Inside a robot's round base, two cable looms lie on the floor and are lifted and laid down again as the arm swings. They must not rub on cast iron.

Datum: the upright axis and the floor. Angles run anticlockwise from the connector box.

1. Looms: 24 mm thick at 136 mm radius and 15 mm thick at 115 mm radius.
2. They leave their clips at 70° and lie on the floor as far as 263°.
3. Room: outside 202 mm diameter (foot of the pedestal) and inside 309 mm (foot of the wall). At 180° a boss 24 mm wide and 6 mm high stands out from the wall, to 154 mm from the axis. A moving guide passes 31 mm above the floor.
4. The floor has M4 threads at 125 mm radius, at 91° and 275°.
5. Damp air, 0 to 40 °C, and years of sliding.
6. 300 a year.

The looms need a smooth lane on a rough floor, so this is a shallow channel in PA6, which slides well and is kind to cable jackets. It spans 84° to 282°, past the last place where a loom lies down.

The ring is 206 mm inside and 305 mm outside, about 2 mm clear of the iron on each side and 1.5 mm clear of the boss. The lane is 43.5 mm wide, which leaves 1.5 mm beside and between the looms. At 24 mm high, the rim stays 7 mm below the moving guide.

It is moulded. Everything opens upward, so a plain two-part mould without slides will do, and 300 a year can carry that. The floor is 3 mm thick. The walls are 3 mm at the root and taper to 2.5 mm at the rim, and the end faces slope by 3°. The outer edges of the rims are rounded by 1 mm. So are the inner edges, which the looms pass as they rise and settle: left sharp, they would chafe the jackets.

Nylon creeps under a screw head. The two holes are therefore 6.6 mm wide, to take steel sleeves that carry the clamping force of the M4 screws. A 10 mm flange on each sleeve holds the tray down.

Nylon also grows as it takes up moisture, by about 0.7% in ordinary air and more in damp. Over the 250 mm between the holes that is 1.8 mm. In round holes, sleeves and screws would leave only 0.9 mm of play, and the tray would strain at its screws and bow. Both holes are therefore slots, 6.6 mm wide and 9 mm long, that point to the axis. They leave 3.3 mm of play either way from the drawn size, which is the size in ordinary air: enough for the 1.8 mm by which a fresh tray is short, and for the 2.5 mm that a further 1% in damp would add. The sleeves are 3 mm high under their flanges, and the floor is kept between 2.8 and 3 mm thick there, so that it isn't clamped and can slide.

The same growth pushes the ring toward the boss: 0.7% of its 152.5 mm outside radius is 1.1 mm, which leaves 0.4 mm of the gap, and damp air would close that. The mould must therefore be sized so that the tray reaches its drawn sizes in ordinary air, not fresh from the mould. The 1.5 mm then covers a further 1% of growth in damp.

The part in CadQuery (millimetres):

```python
"""Loop tray. The floor that it lies on is at z = 12; the connector box is toward +x."""

import math
import cadquery as cq

CLEARANCE = {3: 3.4, 4: 4.5, 5: 5.5, 6: 6.6, 8: 9, 10: 11, 14: 15.5, 16: 18}


def polar(r, angle):
    return r * math.cos(math.radians(angle)), r * math.sin(math.radians(angle))


BASE_FLOOR = 12
TRAY_SPAN, TRAY_SCREW_RADIUS = (84, 282), 125  # the tray's two ends, in degrees; radius of its screws
TRAY_SCREW_ANGLES = TRAY_SPAN[0] + 7, TRAY_SPAN[1] - 7
TROUGH, TROUGH_WALL, TROUGH_RIM, TROUGH_DRAFT = (206, 305), 3, 24, 0.6  # inside and outside diameter at the foot; thickness of floor and walls; height; draft in degrees
CHANNEL = (TROUGH[0] + 2 * TROUGH_WALL, TROUGH[1] - 2 * TROUGH_WALL)
TRAY_SLEEVE = (4.3, 6)  # bore and outside diameter of the steel sleeves round the screws
TRAY_SLOT = CLEARANCE[TRAY_SLEEVE[1]], 9  # width, and length toward the axis: room for the nylon to grow


def drafted(d, z, root, side):
    """A corner of a moulded wall that has that diameter at its root; side: 1 where the diameter grows from there, -1 where it falls."""
    return d + 2 * side * abs(z - root) * math.tan(math.radians(TROUGH_DRAFT)), z


rim = BASE_FLOOR + TROUGH_RIM
floor = BASE_FLOOR + TROUGH_WALL
section = [
    (TROUGH[0], BASE_FLOOR),
    (TROUGH[1], BASE_FLOOR),
    drafted(TROUGH[1], rim, BASE_FLOOR, -1),
    drafted(CHANNEL[1], rim, BASE_FLOOR, 1),
    drafted(CHANNEL[1], floor, BASE_FLOOR, 1),
    drafted(CHANNEL[0], floor, BASE_FLOOR, -1),
    drafted(CHANNEL[0], rim, BASE_FLOOR, -1),
    drafted(TROUGH[0], rim, BASE_FLOOR, 1),
]
tray = (
    cq.Workplane("XZ")
    .polyline([(d / 2, z) for d, z in section])
    .close()
    .revolve(360, (0, 0, 0), (0, 1, 0))
)

# the corners of the lane's floor, then those of the rims
tray = tray.edges("%CIRCLE").filter(lambda e: abs(e.Center().z - floor) < 0.01).fillet(1.5)
tray = tray.edges("%CIRCLE").filter(lambda e: abs(e.Center().z - rim) < 0.01).fillet(1)

# the open sector between the two ends
sector = (
    cq.Workplane("XY", origin=(0, 0, rim))
    .polyline([(0, 0), *(polar(TROUGH[1], angle) for angle in (TRAY_SPAN[1], 0, TRAY_SPAN[0]))])
    .close()
    .extrude(-TROUGH_RIM, taper=3)
)

# screw slots
slots = (
    cq.Workplane("XY", origin=(0, 0, floor))
    .polarArray(TRAY_SCREW_RADIUS, TRAY_SCREW_ANGLES[0], TRAY_SCREW_ANGLES[1] - TRAY_SCREW_ANGLES[0], 2)
    .slot2D(TRAY_SLOT[1], TRAY_SLOT[0])
    .extrude(-TROUGH_WALL)
)

result = tray.cut(sector).cut(slots)
```
